Lower front cover of a hand pipette. Datum: z up from its lower rim, depth forward from the joint with the rear shell.
- Outside, half width × depth: 12.7 × 15.3 mm at z 0, 13.9 × 17.4 at 30, 15.2 × 19.2 at 59.5, 16.5 × 19.6 at 89.
- Rear shell: 2.2 mm screws at x ±10, z 22, entering 8.3 mm. Above z 46 its lips reach in 1.2 mm, 1.15 mm under the skin.
- Fascia above: the seam falls from z 81 at the sides to 41.5 in front, where a 10 mm wide tongue hangs 3.5 mm behind the shell.
- Ejector sleeve, 22.2 mm across, slides through the lower end.
- Motor bracket: 14.4 mm tube at z 22; plate from z 30 to 31.5, reaching depth 10.2; in front of the tube a guide for the ejector rod, from z 21 to 31.5, up to 6.4 mm wide and reaching depth 13.7. The bracket pushes up with 50 N, half of it on this shell.
- Inside, from z 52 up: circuit boards and the cell.
- Drips; wiping with 70 % ethanol.
- 20,000 a year.

This cover has to hold the bracket against the tip-fitting force as well as close the housing. It is moulded in PC-ABS with 1.4 mm walls.

Two upright ribs, 1 mm thick, are notched for the bracket's plate and overlap it by 2.2 mm. Each takes 12.5 N. Above the notch 4.4 mm of rib remains, so the bending stress is 12.5 × 1.2 / (1 × 4.4² / 6), about 5 MPa. A cross rib with a 14.6 mm cradle centres the tube.

The mouth is 22.6 mm across and leaves the sleeve 0.2 mm all round. Screw bosses have holes 9 mm deep, 0.7 mm more than the screws need.

Drips run down over the seams, so the one to the fascia and the side seams above z 46 overlap. A lip 1 mm thick rises 1.2 mm behind the fascia and is broken only for the tongue. Along the sides, rebates take the rear shell's lips.

The model, in build123d:

```python
"""Front shell, drawn in its place in the pipette: its lower rim lies at z 87, the joint with the rear shell at y 0 and the front toward -Y."""

import functools
import math
from build123d import *

CUT, CLIP = Mode.SUBTRACT, Mode.INTERSECT
UP = (Align.CENTER, Align.CENTER, Align.MIN)
DRAFT = 0.6
BODY = [(87, 12.7, 15.3, 13, 1.1), (117, 13.9, 17.4, 14.6, 1.25), (146.5, 15.2, 19.2, 16, 1.4), (176, 16.5, 19.6, 17, 1.45), (206, 17.2, 19.6, 17.4, 1.45)]
BODY_LOW = BODY[0][0]
FRONT = -1
WALL, RIB, MOUTH_R = 1.4, 1, 11.3
LAP, LAP_T, LAP_INSET, LAP_PLAY, LAP_Z = 1.2, 0.95, 1.15, 0.06, 133  # beside boards and cell the seams are lapped
SEAM = [(-2.5, 168), (-7, 154), (-11.5, 140), (-14, 132.5), (-17, 129), (-21, 128)]
TONGUE_W = 10
SEAM_LOW = 128.5
PILOT_D = 1.75
BOSS_D = 4.6
LOW_SCREW = (10, 109, 4.7)
THREAD_D = 14
PLATE_Z = 117
PLATE_T = 1.5
PLATE_R = 12
PLATE_Y = 10.2
COLLAR_TOP = 108


def across(y):
    """The sketch plane at that depth, with X across and Z up; its normal points to the front."""
    return Plane.XZ.offset(-y)


def pair(x, z):
    return Locations((-x, z), (x, z))


def arch(z, half, depth, full):
    """Half of the housing's outline; it leans in from the parting for draft."""
    return Edge.make_bezier((half, 0, z), (0.97 * half, full * depth, z), (0, (8 - 4 * full) / 3 * depth, z), (-0.97 * half, full * depth, z), (-half, 0, z))


def section(row, inset, *sides):
    z, half, front, rear, full = row
    edges = [arch(z, half - inset, side * ((front if side == FRONT else rear) - inset), full) for side in sides]
    return Wire(edges if len(sides) == 2 else [*edges, Edge.make_line((-half + inset, 0, z), (half - inset, 0, z))])


@functools.cache
def hull(side, inset=0):
    """The front or rear half of the housing as a solid, so far under its skin."""
    return Solid.make_loft([section(row, inset, side) for row in BODY])


@functools.cache
def fascia_zone(drop=0):
    """All that lies above the seam between fascia and front shell."""
    with BuildPart() as zone:
        with BuildSketch(Plane.YZ):
            with BuildLine():
                seam = Spline(*[(y, z - drop) for y, z in SEAM])
                Polyline(seam @ 1, (-60, SEAM[-1][1] - 5), (-60, 240), (40, 240), (40, SEAM[0][1] + 3 - drop), seam @ 0)
            make_face()
        extrude(amount=50, both=True)
        with Locations((0, -20, SEAM_LOW - drop)):
            Box(TONGUE_W + 2 * drop, 10, 10, align=UP)
    return zone.part


def side_lap(play=0):
    """The rear shell's lips along both side seams or, with play, their rebates in the front half"""
    with BuildPart() as lap:
        for y, draft in ((-LAP - 2 * play, 0), (6.9, 0.09)):
            with BuildSketch(across(y)):
                with BuildLine():
                    outer = Spline(*[(half - LAP_INSET + play + draft, z) for z, half, *_ in BODY])
                    inner = Spline(*[(half - LAP_INSET - LAP_T - 5 * play - draft, z) for z, half, *_ in BODY])
                    Line(outer @ 0, inner @ 0)
                    Line(outer @ 1, inner @ 1)
                make_face()
        loft()
        split(bisect_by=Plane.XY.offset(LAP_Z - 3 * play))
        mirror(about=Plane.YZ)
    return lap.part


def front_lap(play=0):
    """The room in which the front shell's lip runs up under the fascia, on both sides of the tongue"""
    with BuildPart() as lap:
        add(hull(FRONT, LAP_INSET - play))
        add(fascia_zone().translate((0, 0.3 - LAP - 2 * play, LAP + 2 * play)), mode=CUT)
        with Locations((0, -15, SEAM_LOW)):
            Box(TONGUE_W + 1 - 5 * play, 20, 20, mode=CUT)
    return lap.part


def half_shell(side):
    """A shell with its mouth for the sleeve, a cradle for the bracket's tube and two notched ribs for its plate."""
    with BuildPart() as ribs:
        with BuildSketch(across(side * 2.6)):
            with Locations((0, LOW_SCREW[1])):
                Rectangle(2 * PLATE_R + 4, RIB)
        extrude(amount=-side * 18, taper=-DRAFT)
        with BuildSketch(across(side * (PLATE_Y - 2.2))):
            with pair(5, PLATE_Z - 1):
                Rectangle(RIB, 14)
        extrude(amount=-side * 12, taper=-DRAFT)
        with Locations((0, 0, PLATE_Z - 0.1)):
            Box(2 * PLATE_R, 2 * PLATE_Y + 0.2, PLATE_T + 0.2, align=UP, mode=CUT)
        with BuildSketch(Plane.XY.offset(COLLAR_TOP)):
            Circle(THREAD_D / 2 + 0.3)
            Polygon((-4.4, 0), (-3.4, -15), (3.4, -15), (4.4, 0), align=None)
        extrude(amount=10, mode=CUT)
        add(hull(side, WALL / 2), mode=CLIP)
    with BuildPart() as shell:
        add(hull(side))
        fillet(shell.edges().group_by(Axis.Z)[0].sort_by(SortBy.LENGTH)[-1], 1)
        add(hull(side, WALL).split(Plane.XY.offset(BODY_LOW + WALL)), mode=CUT)
        with Locations((0, 0, BODY_LOW)):
            Cylinder(MOUTH_R, 2 * WALL + 1, mode=CUT)
        add(ribs)
    return shell.part


def screw_bosses(side, screw, y, d):
    """A pair of bosses from depth y out to the shell's wall."""
    with BuildPart() as bosses:
        with BuildSketch(across(y)):
            with pair(*screw[:2]):
                Circle(d / 2)
        extrude(amount=-side * 20, taper=-DRAFT)
        add(hull(side, WALL / 3), mode=CLIP)
    return bosses.part


def screw_holes(screw, y, d, depth):
    """A pair of cored holes from depth y, toward the front if depth is positive; they widen toward the rear."""
    with BuildPart() as holes:
        with BuildSketch(across(y)):
            with pair(*screw[:2]):
                Circle(d / 2)
        extrude(amount=depth, taper=math.copysign(DRAFT, depth))
    return holes.part


with BuildPart() as lip:
    add(front_lap())
    add(fascia_zone().translate((0, LAP, -LAP)), mode=CLIP)
    add(hull(FRONT, LAP_INSET + RIB), mode=CUT)
with BuildPart() as shell:
    add(half_shell(FRONT))
    add(fascia_zone(0.1), mode=CUT)
    add([lip.part, screw_bosses(FRONT, LOW_SCREW, 0, BOSS_D)])
    add([screw_holes(LOW_SCREW, 0, PILOT_D + 0.05, 9), side_lap(LAP_PLAY)], mode=CUT)

result = shell.part
```
